At one end of a robot track a rubber buffer on the carriage must hit something solid. Design that something.

It stands on a milled steel shelf, which has four M12 threads, 18 deep, on 120 (along the track) x 44. Take their centre and the shelf's top as datum. Gear teeth stand 55 to one side and a rail 55 to the other, and the carriage's skirt passes over at a height of 110.

The buffer is 100 across, with its axis 77 above the shelf on the centre line. It arrives along the track and pushes with 80 kN at most. The face it meets should be no more than 30 ahead of the datum, or travel is lost.

It is hit only when the control fails, but then it must hold. It lives among dust and weld spatter. We build 300 a year.

The force is high and low down, so I want one solid block with feet before and behind, and no weld. A piece of S355 flat bar, 160 x 80 x 90 mm, is milled down at both ends to feet 24 mm thick; a post 50 mm thick remains.

At 90 mm it passes under the skirt with 20 to spare and still meets the lower 63 mm of the buffer, whose push then acts about 62 above the shelf. Where the post meets the feet, 80 kN x 38 mm on 80 x 50 mm gives 91 MPa.

Tipping about the far toe loads each of the two near screws with about 18 kN, which an M12 of class 10.9 bears easily. Their heads sink into 20 mm counterbores, 13 deep. Friction holds only some 35 kN; in a full crash the block shifts within its 13.5 mm holes and the screws take shear.

CAD program (build123d, mm):

```python
"""End stop."""

from functools import cache
from typing import NamedTuple
from build123d import *

PX = (1, 0, 0)
PY = (0, 1, 0)
PZ = (0, 0, 1)
PITCH = {3: 0.5, 4: 0.7, 5: 0.8, 6: 1, 8: 1.25, 10: 1.5, 12: 1.75, 16: 2, 20: 2.5, 24: 3}
PORT_PITCH = {10: 1, 12: 1.5, 18: 1.5}


class Holes(NamedTuple):
    """Like holes that enter a face. kind: drill, ream, tap (blind) or tap through; sink: a counterbore's diameter and depth; point: the drill's cone is drawn;
    fine: the thread is a port's."""
    face: Plane
    spots: list
    d: float
    depth: float
    kind: str = "drill"
    sink: tuple = ()
    point: bool = False
    fine: bool = False

    @property
    def pitch(self):
        return (PORT_PITCH if self.fine else PITCH)[self.d]


class Seat(NamedTuple):
    """A round machined floor, cleared to a height above it. inner: the opening that is there before; fit: its wall locates a part, and has a lead-in."""
    face: Plane
    d: float
    height: float
    inner: float = 0
    fit: bool = False
    spots: tuple = ((0, 0),)


class Pad(NamedTuple):
    """An oblong machined floor with round corners, cleared to a height above it."""
    face: Plane
    length: float
    width: float
    height: float
    corner: float = 11
    spots: tuple = ((0, 0),)


def facing(way, x=0.0, y=0.0, z=0.0):
    """The face through a point that looks one way."""
    return Plane((x, y, z), x_dir=PY if abs(way[0]) > 1e-9 else PX, z_dir=way)


def row(count, pitch, v=0.0, middle=0.0):
    return [(middle + (k - (count - 1) / 2) * pitch, v) for k in range(count)]


def four(u, v):
    return [(u, v), (-u, v), (-u, -v), (u, -v)]


CLEAR = {3: 3.4, 5: 5.5, 6: 6.6, 8: 9, 10: 11, 12: 13.5, 16: 17.5, 20: 22, 24: 25}
LEAD_IN = 0.8
END_STOP = (160, 80, 90)
END_STOP_FOOT = 24
END_STOP_POST = 50
END_STOP_HOLES = Holes(facing(PZ, z=END_STOP_FOOT), four(60, 22), CLEAR[12], END_STOP_FOOT + 1, sink=(20, 13))
END_STOP_CUTS = [Pad(END_STOP_HOLES.face, 80, END_STOP[1] + 24, END_STOP[2] - END_STOP_FOOT, spots=row(2, END_STOP_POST + 80)), END_STOP_HOLES]


def rounded_outline(corners, radius, face=Plane.XY):
    with BuildSketch(face, mode=Mode.PRIVATE) as outline:
        turn = sum(a[0] * b[1] - a[1] * b[0] for a, b in zip(corners, corners[1:] + corners[:1]))
        Polygon(*(corners if turn > 0 else corners[::-1]), align=None)
        if radius:
            fillet(outline.vertices(), radius)
    return outline.sketch


def oblong(face, length, width, radius):
    return rounded_outline(four(length / 2, width / 2), radius, face)


def spin(profile, face=Plane.XY, radius=0, mode=Mode.ADD):
    """Revolves (radius, height) corners about a face's normal; corners off the axis may be rounded."""
    with BuildSketch(Plane(face.origin, face.x_dir, -face.y_dir), mode=Mode.PRIVATE) as half:
        Polygon(*profile, align=None)
        if radius:
            fillet([v for v in half.vertices() if v.X > 0.01], radius)
    revolve(half.sketch.faces(), Axis(face.origin, face.z_dir), mode=mode)


@cache
def turned_form(*profile):
    with BuildPart(mode=Mode.PRIVATE) as form:
        spin(profile)
    return form.part


def machine(cuts):
    """Takes seats, pads and holes off the piece that is being built."""
    for cut in cuts:
        if isinstance(cut, Pad):
            floors = [oblong(cut.face.shift_origin(cut.face.from_local_coords(spot)), cut.length, cut.width, cut.corner).face() for spot in cut.spots]
            extrude(floors, cut.height, mode=Mode.SUBTRACT)
            continue
        r = cut.d / 2
        if isinstance(cut, Seat):
            mouth = [(r, cut.height - LEAD_IN), (r + LEAD_IN, cut.height)] if cut.fit else [(r, cut.height)]
            profile = [(0, 0), (r, 0), *mouth, (0, cut.height)]
        else:
            mouth = [(r, -cut.sink[1]), (cut.sink[0] / 2, -cut.sink[1]), (cut.sink[0] / 2, 0)] if cut.sink else [(r, 0)]
            floor = [(0, -cut.depth - 0.6 * r * cut.point)]
            if cut.kind == "tap":
                core, deep = r - cut.pitch / 2, cut.depth + 2 * cut.pitch
                floor = [(0, -deep), (core, -deep), (core, -cut.depth)]
            profile = [*floor, (r, -cut.depth), *mouth, (0, 0)]
        form = turned_form(*profile)
        with Locations(cut.face), Locations(*cut.spots):
            add(form, mode=Mode.SUBTRACT)


corners = four(END_STOP[0] / 2, END_STOP[1] / 2)
radius = 0
thickness = END_STOP[2]
cuts = END_STOP_CUTS

with BuildPart() as piece:
    extrude(rounded_outline(corners, radius), thickness)
    machine(cuts)

result = piece.part
```
